Background: covers one half of a pallet carrier's body, under its lifting table. Sizes in mm from the vehicle's centre; the other half is the same, turned.

Requirements:
- Frame threads M5: (399, ±125/±340), (100/240, ±445).
- Passing through: lifting nuts, 48 x 96 along y, at (328, ±135); rods, 25.4, at (350, ±422); a flag, 22, at (375, 195).
- Removable deck on top: M5 threads needed at (277, ±80/±330). Below it, |x| under 265 and |y| under 370 stay open for service.
- Guards below: M5 threads at (280, ±95/±175), heads flush.
- Tool access to screws below at (245/335, ±474); sensor lead 12 at (320, -10).
- Safety mat on top, x 292 to 404, |y| to 499.
- Lowered load: 2.6 kN on pads at (320/350/380, -488), and as much at 488; the frame ends at |y| 451.
- Clear of x under 62 and over 413.
- 200 a year.

The service opening turns the plate into a C: a leg 145 mm wide along the side, and an arm along each end. It runs from x 64 to 410 and is 1000 mm long, so the mat is carried to its ends.

The pads set the thickness. They stand 37 mm beyond the frame, so 2.6 kN bends the overhang by 96 N m. In 7.94 mm plate, counting only 100 mm of width, that is 96,000 / 1050 = 91 N/mm². Aluminium 6061-T6 bears that well, and also takes the deck's M5 threads directly.

Each nut gets a slot of 56 x 104 mm, 4 mm clear all round. The rods get 27.4 mm holes and the flag a 28 mm one. Four 9 mm holes stand over the screws below. The mat lies over the two at x 335, and unpierced it would leave a driver only the two screws at x 245. So the mat's designer is asked for 11 mm holes at (335, ±474), which leave 1 mm all round for laying the mat. With the table raised, a hex key then reaches all four screws. The model below shows the plate alone, without the mat and its holes.

Frame and guard screws are countersunk; the deck lies over the latter. The plate is laser-cut, its edges are broken with a chamfer mill, and it is anodised.

The part in CadQuery (millimetres):

```python
"""Top plate."""

import cadquery as cq

SHEET = 3.04
PLATE_8 = 7.94
BEAM_W = 12.7
HALF = 500
WALL_Y = 454
INNER_Y = WALL_Y - SHEET
NOTCH_X = 62
BEAM_X = 405
TOP_X, TOP_OPENING = 410, (265, 370)
CORNER_R = 3
LEAD_HOLE = 12
DRIVER_HOLE = 9
COLUMN_AT = (328, 135)
POST_AT = (350, 428)
MAT_LEAD_AT = (320, -10)
ROD_D = 25.4
ROD_SOCKET_D = 31.75
ROD_AT = (POST_AT[0], INNER_Y - BEAM_W - ROD_SOCKET_D / 2)  # each socket stands against the cross beam
NUT_FLANGE = (96, 48, 10)
NUT_SLOT = (NUT_FLANGE[0] + 8, NUT_FLANGE[1] + 8)
GUARD_BOLTS = [(-48, -40), (-48, 40)]
FLAG_AT = (-375, -195)
FLAG_HOLE = 28
LIGHT_X, LIGHT_SIZE, LIGHT_BOLTS = 290, (106, 39, 40), 90
CLEAR = {5: 5.5}
SINK = {m: round(2.24 * m + 0.05, 1) for m in CLEAR}


def both_sides(x, y):
    return [(x, -y), (x, y)]


COLUMNS = both_sides(*COLUMN_AT)
RODS = both_sides(*ROD_AT)
FLAG_OPENING = (-FLAG_AT[0], -FLAG_AT[1])  # the rear is the front, turned

SIDE_BOLTS_Y = (-340, -125, 125, 340)
CROSS_BOLTS_X = (100, 240)
DECK_BOLTS = [(TOP_OPENING[0] + 12, y) for y in (-330, -80, 80, 330)]
FRAME_BOLTS = [(BEAM_X - BEAM_W / 2, y) for y in SIDE_BOLTS_Y] + [
    (x, side * (INNER_Y - BEAM_W / 2)) for side in (1, -1) for x in CROSS_BOLTS_X]
GUARD_SPOTS = [(cx + x, cy + y) for cx, cy in COLUMNS for x, y in GUARD_BOLTS]
LIGHT_SPOTS = [(LIGHT_X + k * LIGHT_BOLTS / 2, side * (WALL_Y + LIGHT_SIZE[2] / 2))
               for side in (-1, 1) for k in (-1, 1)]


def make_top_plate():
    opening = (
        cq.Workplane("XY")
        .rect(2 * TOP_OPENING[0], 2 * TOP_OPENING[1])
        .extrude(PLATE_8)
        .edges("|Z").fillet(20)
    )
    plate = (
        cq.Workplane("XY")
        .center((NOTCH_X + 2 + TOP_X) / 2, 0)
        .rect(TOP_X - NOTCH_X - 2, 2 * HALF)
        .extrude(PLATE_8)
        .edges("|Z").fillet(CORNER_R)
        .cut(opening)
    )
    # Threads are plain, at the major diameter.
    return (
        plate.faces(">Z").workplane(origin=(0, 0, PLATE_8))
        .pushPoints(COLUMNS).slot2D(*NUT_SLOT, 90).cutThruAll()
        .pushPoints(RODS).hole(ROD_D + 2)
        .pushPoints([FLAG_OPENING]).hole(FLAG_HOLE)
        .pushPoints(FRAME_BOLTS).cskHole(CLEAR[5], SINK[5], 90)
        .pushPoints(DECK_BOLTS).hole(5)
        .pushPoints(GUARD_SPOTS).cskHole(CLEAR[5], SINK[5], 90)  # under the deck
        .pushPoints([MAT_LEAD_AT]).hole(LEAD_HOLE)
        .pushPoints(LIGHT_SPOTS).hole(DRIVER_HOLE)
    )


result = make_top_plate()
```
